Five equal idler gears on each side of a pool cleaner link the front wheel to the rear wheel. Design that gear.

- Its equals stand 63 mm away, centre to centre. The wheel gears and the drive pinion, with 28 teeth of module 1.5 and 20° pressure angle, stand 52.5 mm away.
- It turns on a fixed polyethylene bush, 12 mm outside, tapering to 11.9 mm at the inner end.
- Along the axis, fixed ribs hold it on the inside and the bush's 17 mm flange on the outside, with 6.6 mm between them.
- The mating teeth start 0.3 mm outside the ribs and are at least 6.5 mm wide.
- Worst tooth force 45 N, in either direction; about 17 rpm.
- Water, chlorine and some sand; no grease.
- Needed: 600,000 a year.

Both centre distances lead to 42 teeth at module 1.5, a pitch circle of 63 mm. With 600,000 a year and no grease, injection-moulded acetal is the natural choice: it slides well in water and hardly swells.

The teeth are 6.5 mm wide. At 45 N they see 45/(6.5 × 1.5 × 0.39) = 12 MPa, which leaves room for wear. The hub is only 6 mm long, so it floats 0.6 mm between ribs and flange, and the flange sits in a shallow recess of the gear.

The bore is 12.25 mm, at least 0.25 mm over the bush, so fine grit can wash through. A lead-in at the outer end helps assembly.

Between hub and rim I leave a 3.5 mm web with six windows. They save acetal and let water pass, but cost some roundness: as it cools, the rim shrinks differently at the six spokes than between them, where a plain web would draw it in more evenly. The backlash has room for this: a rim that stands out by 0.1 mm takes 2 × 0.1 × tan 20° = 0.07 mm of the 0.26 mm between two such gears. The rim under the teeth is 3 mm thick.

CAD program (FreeCAD, mm):

```python
"""Side gear."""

import math
import FreeCAD as App
import Part
from FreeCAD import Vector

DRAFT = 1.0
MODULE = 1.5
SIDE_FACE = 6.5
BACKLASH = 0.17
SIDE_TEETH = 42
GEAR_BORE = 12.25


def polar(r, angle, centre=Vector(0, 0, 0)):
    return centre + Vector(r * math.cos(math.radians(angle)), r * math.sin(math.radians(angle)), 0)


def slope(angle):
    return math.tan(math.radians(angle))


def turned(points):
    """A ring or hub about z through the (radius, z) corners."""
    corners = [Vector(r, 0, z) for r, z in points]
    face = Part.Face(Part.makePolygon(corners + corners[:1]))
    return face.revolve(Vector(0, 0, 0), Vector(0, 0, 1), 360)


def involute(teeth, module=MODULE):
    """A spur gear's face: 20 degree teeth, the first on +x."""
    pitch = module * teeth / 2
    base, root, tip = pitch * math.cos(math.radians(20)), pitch - 1.25 * module, pitch + module

    def half(r):
        roll = [math.tan(a) - a for a in (math.acos(base / pitch), math.acos(min(base / r, 1)))]
        return math.degrees((math.pi - BACKLASH) * module / (4 * pitch) + roll[0] - roll[1])

    mid = (root + tip) / 2
    edges = []
    for k in range(teeth):
        at = 360 * k / teeth
        rise = [polar(r, at - half(r)) for r in (root, mid, tip)]
        fall = [polar(r, at + half(r)) for r in (tip, mid, root)]
        following = polar(root, 360 * ((k + 1) % teeth) / teeth - half(root))
        edges += [
            Part.Arc(*rise).toShape(),
            Part.LineSegment(rise[-1], fall[0]).toShape(),
            Part.Arc(*fall).toShape(),
            Part.LineSegment(fall[-1], following).toShape(),
        ]
    return Part.Face(Part.Wire(edges))


def window(z, grow=0):
    """The outline of the window between the first two spokes, grown all round."""
    outer, inner, spoke, r = 24.8, 13, 3.6, 2.5
    far, near = outer - r, inner + r  # radii on which the corner centres lie
    a = math.degrees(math.asin((spoke / 2 + r) / far))
    b = math.degrees(math.asin((spoke / 2 + r) / near))

    def corner(radius, angle, start, end):
        centre = polar(radius, angle, Vector(0, 0, z))
        return [polar(r + grow, t, centre) for t in (start, (start + end) / 2, end)]

    c1 = corner(near, b, 180 + b, 270)
    c2 = corner(far, a, -90, a)
    c3 = corner(far, 60 - a, 60 - a, 150)
    c4 = corner(near, 60 - b, 150, 240 - b)
    return Part.Wire([
        Part.Arc(*c1).toShape(),
        Part.LineSegment(c1[-1], c2[0]).toShape(),
        Part.Arc(*c2).toShape(),
        Part.Arc(c2[-1], polar(outer + grow, 30, Vector(0, 0, z)), c3[0]).toShape(),
        Part.Arc(*c3).toShape(),
        Part.LineSegment(c3[-1], c4[0]).toShape(),
        Part.Arc(*c4).toShape(),
        Part.Arc(c4[-1], polar(inner - grow, 30, Vector(0, 0, z)), c1[0]).toShape(),
    ])


def make_side_gear():
    gear = involute(SIDE_TEETH).extrude(Vector(0, 0, SIDE_FACE))
    gear = gear.cut(turned([(9, 0), (26.6, 0), (26.5, 2), (9.1, 2)]))
    gear = gear.cut(turned([(0, 6), (9, 6), (9.1, 5.5), (26.5, 5.5), (26.6, SIDE_FACE), (0, SIDE_FACE)]))

    opening = Part.makeLoft([window(2, (5.5 - 2) * slope(DRAFT)), window(5.5)], True, True)
    for k in range(6):
        gear = gear.cut(opening.rotated(Vector(0, 0, 0), Vector(0, 0, 1), 60 * k))

    gear = gear.cut(Part.makeCylinder(GEAR_BORE / 2, SIDE_FACE))
    lead_in = Part.makeCone(GEAR_BORE / 2 + 0.4, GEAR_BORE / 2 - 0.2, 0.6, Vector(0, 0, 6), Vector(0, 0, -1))
    return gear.cut(lead_in)


result = make_side_gear()
Part.show(result)
```
